Under the coils of an oil-filled transformer, one beam on each side of the core's lower yoke grips it and anchors the rods that press the coils. Lengths are from the middle leg's axis, depths from the face that lies on the yoke's liner.
- Coil supports rest on its top, 70 mm above the yoke's centreline: two per coil, about 8 kN each, 95 mm either side of axes at 0 and ±514 mm.
- Welded feet stand under it at ±535 mm, their tops 70 mm below the centreline.
- M16 tie rods rise through its top at ±257 mm (21 kN each) and ±750 mm (16.5 kN each), 30 mm out. Their nuts need spanner access.
- M16 cross bolts at ±715 mm, on the centreline, join it to the opposite beam.
- Bands round both beams and the yoke at ±169 and ±345 mm.
- No permanent set. Hot oil.
- 400 a year.

The beam needs a flat back for the yoke, a ledge for coils and rods, and open access to nuts. A channel does all three: 140 mm high between supports and feet, 60 mm wide, 8 mm thick, with its back to the yoke.

The rods pull through the upper flange only, so their nuts sit inside the open channel. At 30 mm depth a rod is 22 mm from the web's face, which keeps the flange's lever short. I still estimate 340 MPa at the worst place, to be confirmed by a pressing test. Mild steel at 235 MPa would take a set, so the channel is S355, and the margin is small.

The length is 1,580 mm, which leaves 40 mm of flange beyond the outer rods. All holes are 17.5 mm: four in the flange and two in the web. The channel is sawn square and drilled in a jig. The pattern is symmetrical, so front and rear clamps are the same piece.

The part in OpenSCAD (millimetres):

```openscad
// Lower clamp, drawn upside down: the flange with the tie rods' holes, at the bottom here, is the upper one in place.

$fn = 96;

M16_HOLE = 17.5;
LEG_PITCH = 514;
CLAMP_H = 140;
CLAMP_W = 60;
CLAMP_T = 8;
CLAMP_L = 1580;
YOKE_BOLT_X = 715;
TIE_END_X = 750;
TIE_GAUGE = 30;
TIE_X = [-TIE_END_X, -LEG_PITCH / 2, LEG_PITCH / 2, TIE_END_X];

// Channel section across X: its back on y = 0, its flanges toward +y.
module channel(l, h, w, t) {
    rotate([90, 0, 90])
        linear_extrude(height = l, center = true)
            polygon([
                [0, -h / 2], [w, -h / 2], [w, t - h / 2], [t, t - h / 2],
                [t, h / 2 - t], [w, h / 2 - t], [w, h / 2], [0, h / 2]
            ]);
}

difference() {
    channel(CLAMP_L, CLAMP_H, CLAMP_W, CLAMP_T);

    for (x = [-YOKE_BOLT_X, YOKE_BOLT_X])
        translate([x, 0, 0])
            rotate([90, 0, 0])
                cylinder(h = 4 * CLAMP_T, d = M16_HOLE, center = true);

    for (x = TIE_X)
        translate([x, TIE_GAUGE, -CLAMP_H])
            cylinder(h = CLAMP_H, d = M16_HOLE);
}
```
